- Carries the pan and the tilt servo inside a boat's camera housing.
- Datum: middle of the housing's open back; x sideways, y up, z forward, in mm.
- Each servo is 34 × 20 × 23 mm, 26 g, with two M3 threads in its back, and gives 1 N m at peak.
- Pan servo: upside down, back at y = 6, from z = 67.5 to 101.5, centred on x = 0; threads at z = 73 and 96.
- Tilt servo: back at x = 54, facing inward, from z = 101.5 to 135.5, centred on y = 10; threads at z = 107 and 130.
- Housing: two M3 inserts at x = 64, y = -8.5 and 28.5, in bosses that end at z = 130 and face the back. Inner walls at x = 70 and z = 137.
- Dry, warm in the sun.
- 12 a year.

Two servos at right angles and two bosses facing a third way ask for three planes in one small piece. Powder-printed PA12 gives that without folds, joints or tooling.

A level plate lies on the pan servo's back, and an upright one stands against the tilt servo's. Both are 5 mm thick. The level one ends 0.5 mm short of the tilt servo's case. Two tabs at the upright's front edge reach outward to the bosses, so all screws go in from the open back, from above or from the side.

The pan servo's reaction, 1 N m, has to pass along the upright, which is 24 mm wide. At the rear tilt screw's hole that is 1,000 / 86 mm³ = 12 MPa, about a quarter of what this nylon stands. All six holes are 3.4 mm. The tabs end 1 mm from the housing's side wall.

The model, in CadQuery:

```python
"""Servo frame."""

import cadquery as cq

SIDES = (-1, 1)
CLEAR = {3: 3.4, 4: 4.5, 5: 5.5, 6: 6.6, 8: 9}  # clearance holes

CASE_H = 156
CASE_L = 142
EYE_UP = 10
PAN_Z = 92
TILT_Z = 126
SERVO = (34, 20, 23)
SERVO_AXIS = 9.5
HORN = (16, 3)
SERVO_SCREWS = [(-4, 0), (19, 0)]
FRAME_T = 5
LINK_TOP = 58
FRAME_X = 54
PAN_SERVO = (0, -CASE_H / 2 + LINK_TOP + HORN[1] + SERVO[2], PAN_Z)  # upside down: its horn stands still, and its case turns with the housing
TILT_SERVO = (FRAME_X, EYE_UP, TILT_Z)
FRAME_SCREWS, FRAME_SEAT = [(FRAME_X + 10, EYE_UP + side * 18.5) for side in SIDES], CASE_L - 12
CASE_HOLDERS = [(y, -x) for x, y in SERVO_SCREWS]  # across and up from the servo's axis

back, front = PAN_Z + SERVO_AXIS - SERVO[0], PAN_Z + SERVO_AXIS - 0.5
tabs = [(0, y) for _, y in FRAME_SCREWS]

pan_plate = cq.Workplane(origin=(-SERVO[1] / 2, PAN_SERVO[1], back)).box(
    FRAME_X + FRAME_T + SERVO[1] / 2, FRAME_T, front - back, centered=False
)
tilt_plate = cq.Workplane(origin=(FRAME_X, EYE_UP, back)).box(
    FRAME_T, SERVO[1] + 4, TILT_Z + SERVO_AXIS - back, centered=(False, True, False)
)
seats = (
    cq.Workplane(origin=(FRAME_X, 0, FRAME_SEAT - FRAME_T))
    .pushPoints(tabs)
    .box(15, 13, FRAME_T, centered=(False, True, False))
)
webs = (
    cq.Workplane(origin=(FRAME_X, 0, FRAME_SEAT - 16))
    .pushPoints(tabs)
    .box(FRAME_T, 13, 16, centered=(False, True, False))
)

result = (
    pan_plate.union(tilt_plate)
    .union(seats)
    .union(webs)
    .copyWorkplane(cq.Workplane("XZ", origin=PAN_SERVO))
    .pushPoints(CASE_HOLDERS)
    .hole(CLEAR[3], FRAME_T)
    .copyWorkplane(cq.Workplane("YZ", origin=(FRAME_X + FRAME_T, EYE_UP, TILT_Z)))
    .pushPoints(CASE_HOLDERS)
    .hole(CLEAR[3], FRAME_T)
    .copyWorkplane(cq.Workplane("XY", origin=(0, 0, FRAME_SEAT)))
    .pushPoints(FRAME_SCREWS)
    .hole(CLEAR[3], FRAME_T)
)
```
